This shaft brings the torque of a central gearbox to the leg gears on both sides of a walking toy. A child pushes those gears on by hand, without tools, and pulls them off again.

Places are in mm from the shaft's middle.
- Gearbox: a plastic gear and a plastic sleeve are pressed on between -10 and +10. They run in bearings and are 4.2 across outside.
- Leg gears: ABS, one on each side, from 26.2 to 39.8, with hubs 5.4 across. The shaft must turn them and may not stand out beyond 39.8.
- Torque: 34 mN·m at stall, all of it at one end if the other side runs free.
- Children touch the ends: no sharp edges, no lead.
- Dry use, with damp hands.
- 100,000 a year, for a cheap toy.

Something has to turn the gears and still slide, so the shaft is a hexagon over its whole length. Drawn bar comes in that shape, and no key, flat or pin has to be made or lost. It also goes into the gears in six positions.

Across the flats it measures 2.5 mm, 2.9 over the corners. That leaves walls of about 0.65 mm in the 4.2 mm sleeve and 1.2 mm in the hubs. Strength would allow less: a round bar inside the hexagon sees 16 x 34 / (π x 2.5³) = 11 N/mm².

At 76.6 mm it ends 1.5 mm inside the outer hubs and fills most of each gear. Both ends are chamfered down to 2.2 mm, which guides the gears on and takes off the sharp corners.

Mild steel S235 is cheap and free of lead, unlike many free-cutting steels and brasses. Nickel plating keeps rust off.

The part in build123d (millimetres):

```python
"""Cross shaft."""

from build123d import *

HEX, SHAFT_LENGTH, SHAFT_END_D, SHAFT_CHAMFER = 2.5, 76.6, 2.2, 0.5


def turned(*profile):
    """A round body from its (radius, z) outline."""
    with BuildPart() as body:
        with BuildSketch(Plane.XZ):
            Polygon(*profile, align=None)
        revolve(axis=Axis.Z)
    return body.part


end, tip, corner = SHAFT_LENGTH / 2, SHAFT_END_D / 2, SHAFT_END_D / 2 + SHAFT_CHAMFER
with BuildPart() as shaft:
    with BuildSketch():
        RegularPolygon(HEX / 2, 6, major_radius=False)
    extrude(amount=end, both=True)
    add(turned((0, -end), (tip, -end), (corner, SHAFT_CHAMFER - end), (corner, end - SHAFT_CHAMFER), (tip, end), (0, end)), mode=Mode.INTERSECT)

result = shaft.part
```
